- Holds a depth camera under the front overhang of a driverless truck, looking forwards and 45 degrees down at the floor.
- Datum: the front face of a downturned deck flange, at the height of its two M4 threads, which are 30 mm apart. The flange is 4 mm thick and ends 9 mm below them.
- The middle of the camera's back lies 33 mm below the datum and 10 mm behind the flange's face. The back slopes at 45 degrees.
- The camera has two M4 threads, 30 mm apart, 8 mm down the slope from that middle. It weighs 300 g and is 90 mm wide and 56 mm deep, square to its back.
- Its aim must survive driving and a 100 N push by a hand.
- One per truck, 200 a year.

Both faces to be joined are flat and 45 degrees apart, so the bracket is a strip with one bend. The upper leg lies on the front of the flange; the lower leg slopes back under it, along the camera's back. Both pairs of 4.5 holes are 30 apart, and a strip 50 wide leaves 10 from each hole's centre to the edge.

Aim matters more than strength. A push of 100 N at the camera's middle, 53 below the flange screws, gives 5.3 N m. The holes leave 41 x 4 of S235 there, which sees 48 MPa, far from a permanent set. The lower leg ends 10 past the camera's screws. It is laser-cut, bent with an inside radius of 4 and painted.

The model, in OpenSCAD:

```openscad
// Camera bracket, in the truck's coordinates: X runs back from the bumper, Z up from the floor. The brief's datum lies at X 85, Z 1809.

$fn = 96;
eps = 0.01;

CLEAR_M4 = 4.5;
SIDES = [-1, 1];  // near, far

DECK_X = 85;
FLANGE_SCREW_Z = 1809;
CAMERA_X = 75;
CAMERA_Z = 1756;
CAMERA_S = 56;
CAMERA_TILT = 45;
CAMERA_BOLTS = [for (s = SIDES) [8, s * 15]];

width = 50;
t = 4;  // strip thickness
r = 4;  // inside bend radius

x = DECK_X - t;
toe = [
    CAMERA_X + CAMERA_S / 2 * sin(CAMERA_TILT) + 18 * cos(CAMERA_TILT),
    CAMERA_Z + CAMERA_S / 2 * cos(CAMERA_TILT) - 18 * sin(CAMERA_TILT)
];

function arc(c, r, from, to, n = 24) =
    [for (i = [0:n]) let (a = from + (to - from) * i / n) c + r * [cos(a), sin(a)]];

// The section of the bent strip, X across and Z up.
module folded() {
    top = FLANGE_SCREW_Z + 9;
    turn = 90 - CAMERA_TILT;
    corner = [x, toe[1] + (toe[0] - x) * tan(CAMERA_TILT)];
    centre = corner + (r + t) * [1, tan(turn / 2)];
    polygon(concat(
        [[x, top]],
        arc(centre, r + t, 180, 180 + turn),
        [toe, toe + t * [sin(CAMERA_TILT), cos(CAMERA_TILT)]],
        arc(centre, r, 180 + turn, 180),
        [[x + t, top]]
    ));
}

// Places children on the camera's back, Z pointing out of it.
module camera_back() {
    translate([CAMERA_X, 0, CAMERA_Z])
        rotate([0, CAMERA_TILT, 0])
            translate([0, 0, CAMERA_S / 2])
                children();
}

module screw_holes(d, seats) {
    for (p = seats)
        translate([p[0], p[1], -3])
            cylinder(d = d, h = 10);
}

difference() {
    rotate([90, 0, 0])
        linear_extrude(height = width, center = true)
            folded();

    for (s = SIDES)
        translate([x - eps, s * 15, FLANGE_SCREW_Z])
            rotate([0, 90, 0])
                cylinder(d = CLEAR_M4, h = t + 2 * eps);

    camera_back()
        screw_holes(CLEAR_M4, CAMERA_BOLTS);
}
```
